- Carries the pivot of a sprung wheel arm under a robot's base plate.
- Datum: the pivot axis, which runs across the robot, 70 mm below the plate's underside.
- Pin: 12 m6, 50 mm long. The arm is 24.8 mm wide over its bushes, centred on the pin, and its top is 30 mm above the axis there.
- The arm swings 1° up and 7.5° down. At full droop a lug on it, 22.8 mm wide and reaching 60 mm above the axis, must land on a flat face 14 mm behind the axis.
- Plate: 4 mm, two 6.6 mm holes 24 mm apart across the robot, straight above the axis.
- A castor wheel sweeps to 15 mm behind the axis.
- Worst side force: 196 N at the pin, and 44 N m on the joint with the plate.
- 40 a year.

Held at one end, the pin would take the wheel's twist as a cantilever, so I make a fork with a leg on each side of the arm. The slot is 25 mm, which leaves 0.2 mm of play. The legs are 12.5 mm thick. If one leg takes the full 196 N, 48 mm below the bridge, it bends with 9,400 / 729 = 13 MPa. The wheel's twist adds about 20, still little for 6061-T6.

The block is 28 mm thick, so its rear face is the droop stop and still clears the castor by 1 mm. The bridge is 22 mm deep. It leaves 18 mm over the arm, gives the lug a landing of about 10 mm, and holds two M6 threads 17 mm deep.

It is milled from plate in outline; the 5.2 mm slot corners let a 10 mm cutter turn. Both legs are reamed in line to 12.03 mm, so the pin slides in, and an M4 set screw from below holds it.

The part in FreeCAD (millimetres):

```python
"""Pivot block. A fork that holds the pin on both sides of the rocker. x runs outward, z along the robot; the top face is y = 0."""

import FreeCAD as App
import Part
from FreeCAD import Vector

FRONT = Vector(0, -1, 0)
REAR = Vector(0, 1, 0)
LEFT = Vector(1, 0, 0)
SIDES = (1, -1)
LEAD = 0.5  # lead-in of bores and spigots
TRAY_Z = 120
PIVOT_Z = 50
PIVOT_D = 12
BLOCK_W, BLOCK_T, BLOCK_GAP, BLOCK_BRIDGE, BLOCK_EYE, BLOCK_PITCH = 50, 28, 25, 22, 14, 24


def holes(d, depth, places, way):
    """Holes that go into the faces at the places."""
    return [Part.makeCylinder(d / 2, depth, place, way * -1) for place in places]


def prism(points, z, depth):
    """A polygon at height z, extruded along z."""
    corners = [Vector(x, y, z) for x, y in points]
    return Part.Face(Part.makePolygon(corners + corners[:1])).extrude(Vector(0, 0, depth))


def edges_along_z(shape, y):
    """The edges parallel to z at the given y."""
    return [
        e for e in shape.Edges
        if abs(e.BoundBox.ZLength - BLOCK_T) < 0.01 and abs(e.CenterOfMass.y - y) < 0.01
    ]


BLOCK_H, BLOCK_DEEP, BLOCK_BORE = TRAY_Z - PIVOT_Z + BLOCK_EYE, 17, PIVOT_D + 0.03  # the m6 pin slides in
BLOCK_PIVOT, BLOCK_TAPS = Vector(BLOCK_W / 2, PIVOT_Z - TRAY_Z, 0), [Vector(s * BLOCK_PITCH / 2, 0, 0) for s in SIDES]
BLOCK_SET = Vector((BLOCK_W + BLOCK_GAP) / 4, -BLOCK_H, 0)

half = [(BLOCK_W / 2, 0), (BLOCK_W / 2, -BLOCK_H), (BLOCK_GAP / 2, -BLOCK_H), (BLOCK_GAP / 2, -BLOCK_BRIDGE)]
pivot = prism(half + [(-x, y) for x, y in half[::-1]], -BLOCK_T / 2, BLOCK_T)
pivot = pivot.makeFillet(5.2, edges_along_z(pivot, -BLOCK_BRIDGE))
pivot = pivot.makeChamfer(1, edges_along_z(pivot, -BLOCK_H))

pivot = pivot.cut(holes(BLOCK_BORE, BLOCK_W, [BLOCK_PIVOT], LEFT)[0])
pivot = pivot.cut(Part.makeCone(BLOCK_BORE / 2 + LEAD, BLOCK_BORE / 2, LEAD, BLOCK_PIVOT, LEFT * -1))
for hole in holes(4, BLOCK_EYE, [BLOCK_SET], FRONT) + holes(6, BLOCK_DEEP, BLOCK_TAPS, REAR):
    pivot = pivot.cut(hole)

result = pivot
Part.show(result)
```
